A welding head feeds 1.6 mm filler wire into its laser spot through a bent steel tube. This piece holds the tube, joins it to the wire liner, and lets a fitter shift it sideways. Origin: on the arm's flat mounting face, midway between its threads; x sideways, y off the face, z up.

- Arm: two M5 threads at z = ±11; face 42 mm high.
- Adjustment: ±3 mm along x, set by an M4 jack screw that pushes toward +x at y = 14, z = 0, from x = −25.4 in mid-position.
- Tube: 8 mm outside, upright at x = −15.6, y = 12.4, entering from below up to z = 1. Its clocking flat is at z = −10 and faces 26° from +y toward −x.
- Liner fitting: M6, thread 5 mm long, above the tube.
- Spatter and knocks; 300 a year.

The block is milled from 6061-T6 bar as one outline, 42 mm high like the arm's face, and anodised. Its flat back slides on the arm.

Two slots give ±3 mm of travel. Each is 6 mm wide for the M5 screw and opens to 10 mm for the head, with 7 mm of metal clamped between. A flat side at x = −25.4 meets the jack screw, so the fitter can set the position before locking it.

The tube's socket is 8.1 mm wide and 22 mm deep, nearly three diameters, so the tube stands straight. A 3 mm passage continues upward to the M6 thread and leads the wire from liner to tube.

One outer face is cut parallel to the tube's flat. An M4 set screw goes in there: it both holds the tube and keeps its tip from swinging. Between slot and socket 3.6 mm of wall remains.

The part in FreeCAD (millimetres):

```python
"""Guide block. The brief's origin lies at (-8, 36, -347) here; x, y and z run the same way."""

import math
import FreeCAD as App
import Part
from FreeCAD import Vector


def polar(r, angle):
    return Vector(r * math.cos(math.radians(angle)), r * math.sin(math.radians(angle)), 0)


def outline(corners, z):
    """A polygon of (x, y, corner radius) at height z, counterclockwise."""
    points, turns = [Vector(x, y, z) for x, y, r in corners], []
    for i, p in enumerate(points):
        r = corners[i][2]
        a = (points[i - 1] - p).normalize()
        b = (points[(i + 1) % len(points)] - p).normalize()
        half = a.getAngle(b) / 2
        middle = p + (a + b).normalize() * (r / math.sin(half) - r)
        turns.append((p + a * (r / math.tan(half)), middle, p + b * (r / math.tan(half))))
    edges = []
    for i, turn in enumerate(turns):
        edges.append(Part.Arc(*turn).toShape())
        edges.append(Part.LineSegment(turn[2], turns[(i + 1) % len(turns)][0]).toShape())
    return Part.Face(Part.Wire(edges))


def stadium(middle, travel, r):
    """A slot along x, in the plane that looks along y."""
    x, z = Vector(travel, 0, 0), Vector(0, 0, r)
    a, b, c, d = middle - x - z, middle + x - z, middle + x + z, middle - x + z
    return Part.Face(Part.Wire([
        Part.LineSegment(a, b).toShape(),
        Part.Arc(b, middle + x + Vector(r, 0, 0), c).toShape(),
        Part.LineSegment(c, d).toShape(),
        Part.Arc(d, middle - x - Vector(r, 0, 0), a).toShape()]))


LINER_THREAD, LINER_PITCH, LINER_BORE = 6, 1, 3

GUIDE_TUBE, GUIDE_CLOCK, GUIDE_ANGLE, GUIDE_BEND, GUIDE_TIP, STICK_OUT = 8, 116, 35, 190, 16, 18
GUIDE_R = GUIDE_BEND - polar(GUIDE_BEND, GUIDE_ANGLE).x + polar(GUIDE_TIP + STICK_OUT, GUIDE_ANGLE).y
GUIDE_Z = (-368, -326)
GUIDE_SOCKET = 22
GUIDE_AT, GUIDE_BOLTS, GUIDE_MIDDLE = polar(GUIDE_R, GUIDE_CLOCK), (-11, 11), sum(GUIDE_Z) / 2
GUIDE_SET_SCREW = polar(GUIDE_R + 10, GUIDE_CLOCK) + Vector(0, 0, GUIDE_Z[0] + GUIDE_SOCKET / 2)
GUIDE_TRAVEL, SLIDE_FACE, SLIDE_END, SLIDE_GRIP, SLIDE_T = 3, Vector(-8, 36, GUIDE_MIDDLE), 3, 7, 22
SLIDE_SLOTS = ((10, SLIDE_GRIP), (6, 0))  # width, floor

along = polar(1, GUIDE_CLOCK + 90)
GUIDE_CORNERS = [GUIDE_SET_SCREW + along * u for u in (-6, 6)]

y = SLIDE_FACE.y
profile = outline([
    (GUIDE_CORNERS[1].x, y, 9),
    (SLIDE_END, y, 2),
    (SLIDE_END, y + 12, 2),
    (GUIDE_CORNERS[0].x, GUIDE_CORNERS[0].y, 2),
    (GUIDE_CORNERS[1].x, GUIDE_CORNERS[1].y, 2)], GUIDE_Z[0])
block = profile.extrude(Vector(0, 0, GUIDE_Z[1] - GUIDE_Z[0]))

bottom = GUIDE_AT + Vector(0, 0, GUIDE_Z[0])
top = GUIDE_AT + Vector(0, 0, GUIDE_Z[1])
down = Vector(0, 0, -1)

# guide socket
block = block.cut(Part.makeCylinder((GUIDE_TUBE + 0.1) / 2, GUIDE_SOCKET, bottom))
# liner port
block = block.cut(Part.makeCylinder(LINER_THREAD / 2, 7, top, down))
block = block.cut(Part.makeCylinder((LINER_THREAD - LINER_PITCH) / 2, 7 + 2 * LINER_PITCH, top, down))
# wire way
block = block.cut(Part.makeCylinder(LINER_BORE / 2, GUIDE_Z[1] - GUIDE_Z[0], top, down))
# set screw thread
block = block.cut(Part.makeCylinder(4 / 2, 7, GUIDE_SET_SCREW, polar(1, GUIDE_CLOCK + 180)))

for z in GUIDE_BOLTS:
    for width, floor in SLIDE_SLOTS:
        slot = stadium(SLIDE_FACE + Vector(0, floor, z), GUIDE_TRAVEL, width / 2)
        block = block.cut(slot.extrude(Vector(0, SLIDE_T - floor, 0)))

result = block
Part.show(result)
```
